A gripper's sliding jaw carries the finger and is driven by a wedge. Datum: gripper centre line at the wedge's underside, jaws closed, X outward, Z up.

- Channel: walls Y ±10.5, floor Z −0.5. Rail tips at Y ±7.5, 5 mm high about Z 8.5, with 45° flanks.
- Wedge: ramp 42° from Z, down and outward. Square to it from the datum: hub to 6 mm, web 5 wide, wing 11.5 wide from 10.06 to 13.94. It rises 8.9 mm.
- Finger seat at Z 17.5: two M5 at X 18.5 and 34.5 with 8 mm sleeves, 2.5 deep; one M3 between them.
- A rubber seal, 2.5 mm thick, must hold on the outer end and along both top edges.
- Travel 8 mm outward; when closed, nothing beyond X 40, except within Y ±8 and above Z 0.8, where a pocket in the end cap allows X 42.
- Loads: 320 N grip; 105 N m sideways, 65 along, 60 twist.
- 3,000 a year.

Moments set the length: the guided body runs from X 0.5 to 36.8. Sideways load then gives about 45 MPa on the flanks, and 65 N m along the stroke about 66 MPa at the ends.

I mill it from 16MnCr5 bar, case-harden it 0.3 to 0.4 mm deep, grind top, flanks and sleeve seats, and hard-chrome it. The flanks have 0.03 mm of play before plating. Grease slots lie in the groove floors.

The nose is cut parallel to the ramp, 0.3 mm off the hub. Behind it a T-slot, 12 mm wide and 4 mm high, takes the wing, and its lips are 3.7 mm thick up to Z 8.9. Above that the flat front at X 0.5 thins them to nothing at Z 14.4, and the fully open jaw hangs on this part: 320 N of grip bends it at about 63 MPa, which the steel bears easily. The shop cannot grind inside so small a slot, so it stays as hardened. Only 1.2 mm of wall is left between slot and guide groove. A case of 0.6 mm from each side would harden it right through, and it could crack, so I hold the case to 0.3 to 0.4 mm as hardened, for neither face of this wall is ground; that leaves at least 0.4 mm of tough core. I then grind no more than 0.1 mm off any face, which keeps at least 0.2 mm of case under the chrome.

The tail is 11 mm wide and ends in a 14 mm barb, which traps the seal by 1.5 mm a side. Rebates along the top edges take its strips, and a round notch in each keeps them from creeping.

The part in CadQuery (millimetres):

```python
"""Base jaw. Case 0.3 to 0.4 mm deep as hardened, for the wall between T-slot and guide groove is only 1.2 mm."""

import cadquery as cq
from math import cos, radians, sin, sqrt, tan

TOP = 65.5
FLOOR = TOP - 20
RAMP = 42  # degrees from Z
WEDGE_Z = FLOOR + 0.5  # underside of wedge and jaws
NOSE = 6.3
WING_IN = 10
WING_OUT = 14
RAIL_Z = 54.5
RAIL_TIP_H = 5
RAIL_TIP = 7.5
GUIDE_Z, GUIDE_PLAY, TIP_RELIEF = RAIL_Z - WEDGE_Z, 0.03, 0.3  # 0.02 of play once plated
JAW_IN, JAW_OUT, JAW_W, JAW_H = 0.5, 36.8, 20.6, 17.5
TAIL_W, TAIL_END, TAIL_Z, BARB_W, BARB_X, BARB_Z = 11, 40.5, 3, 14, 39.3, 2  # holds the seal's collar on three sides
STRIP_Y, STRIP_H, LUG_X, LUG_D = 8.6, 1.5, 5.5, 3  # rebate for the seal's strip, and the lug that draws it along
SLOT_W, SLOT_NECK_W = 12, 6  # T-slot for the wing
GREASE_X, GREASE_L, GREASE_W, GREASE_DEEP = 25, 14, 3, 0.5
FINGER_X = 26.5
FINGER_PITCH = 16
SLEEVE_D = 8
SLEEVE_PLAY = 0.01
SEAT_DEEP = 2.5
SLEEVE_PRESS = 0.02  # in the base jaw
PITCH = {2.5: 0.45, 3: 0.5, 4: 0.7, 5: 0.8}
POINT = tan(radians(20)) / 2  # height of a 140 degree drill point for each mm of diameter
BOTH = (1, -1)
FINGERS = [(-i * FINGER_PITCH / 2, 0) for i in BOTH]
FINGER_THREADS = (5, 10.5, 11.8)  # 2 x M5 at 16 for each finger
JAW_SEATS = (SLEEVE_D - SLEEVE_PLAY - SLEEVE_PRESS, SEAT_DEEP, 0.2)
PAD_THREAD = (3, 7, 9)


def sunk(d, depth, mouth):
    """A flat-bottomed hole with a chamfered mouth, down from the origin."""
    profile = [(0, 0), (d / 2 + mouth, 0), (d / 2, -mouth), (d / 2, -depth), (0, -depth)]
    return cq.Workplane("XZ").polyline(profile).close().revolve(360, (0, 0), (0, 1))


def tapped(d, depth, drilled):
    """A tapped hole with its core drilled deeper, down from the origin."""
    core = d - PITCH[d]
    profile = [
        (0, 0),
        (d / 2, 0),
        (d / 2, -depth),
        (core / 2, -depth),
        (core / 2, -drilled),
        (0, -drilled - core * POINT),
    ]
    return cq.Workplane("XZ").polyline(profile).close().revolve(360, (0, 0), (0, 1))


def ramp_x(u, z):
    """Where the ramp that lies u from the wedge's origin passes height z."""
    return (u - z * sin(radians(RAMP))) / cos(radians(RAMP))


def ramp_band(u0, u1, z0, z1):
    return [(ramp_x(u0, z0), z0), (ramp_x(u1, z0), z0), (ramp_x(u1, z1), z1), (ramp_x(u0, z1), z1)]


def guide_section(half_width, bottom, top, flank_play, tip_play):
    """What fits between the two rails, as (y, z)."""
    tip = RAIL_TIP - tip_play
    near = RAIL_TIP_H / 2 - tip_play + flank_play * sqrt(2)
    far = near + half_width - tip
    side = [(half_width, bottom), (half_width, GUIDE_Z - far), (tip, GUIDE_Z - near), (tip, GUIDE_Z + near), (half_width, GUIDE_Z + far), (half_width, top)]
    return side + [(-y, z) for y, z in reversed(side)]


def shoulder_strips(edge):
    """The jaw seal's two strips with their lugs, level with the jaw's top."""
    return (
        cq.Workplane("XY", origin=(0, 0, JAW_H))
        .pushPoints([((JAW_IN + JAW_OUT) / 2, j * (STRIP_Y + edge) / 2) for j in BOTH])
        .rect(JAW_OUT - JAW_IN, edge - STRIP_Y)
        .extrude(-STRIP_H)
        .pushPoints([(LUG_X, j * STRIP_Y) for j in BOTH])
        .circle(LUG_D / 2)
        .extrude(-STRIP_H)
    )


jaw = (
    cq.Workplane("YZ", origin=(JAW_IN, 0, 0))
    .polyline(guide_section(JAW_W / 2, 0, JAW_H, GUIDE_PLAY, TIP_RELIEF))
    .close()
    .extrude(JAW_OUT - JAW_IN)
)

# Barbed tail and shoulder rebates for the seal
for x, width, z in ((JAW_OUT, TAIL_W, TAIL_Z), (BARB_X, BARB_W, BARB_Z)):
    tail = cq.Workplane("XY").box(TAIL_END - x, width, JAW_H - z, centered=(False, True, False))
    jaw = jaw.union(tail.translate((x, 0, z)))
jaw = jaw.cut(shoulder_strips(JAW_W / 2))

# Slanted nose and T-slot
for u0, u1, width in ((-NOSE, NOSE, JAW_W), (0, WING_OUT, SLOT_NECK_W), (WING_IN, WING_OUT, SLOT_W)):
    band = cq.Workplane("XZ").polyline(ramp_band(u0, u1, 0, JAW_H)).close().extrude(width / 2, both=True)
    jaw = jaw.cut(band)

# A grease slot in the floor of each guide groove
for j in BOTH:
    grease = (
        cq.Workplane("XZ", origin=(GREASE_X, j * (RAIL_TIP - TIP_RELIEF), GUIDE_Z))
        .slot2D(GREASE_L, GREASE_W)
        .extrude(GREASE_DEEP, both=True)
    )
    jaw = jaw.cut(grease)

for x, y in FINGERS:
    at = (FINGER_X + x, y, JAW_H)
    jaw = jaw.cut(tapped(*FINGER_THREADS).translate(at)).cut(sunk(*JAW_SEATS).translate(at))
jaw = jaw.cut(tapped(*PAD_THREAD).translate((FINGER_X, 0, JAW_H)))

result = jaw
```
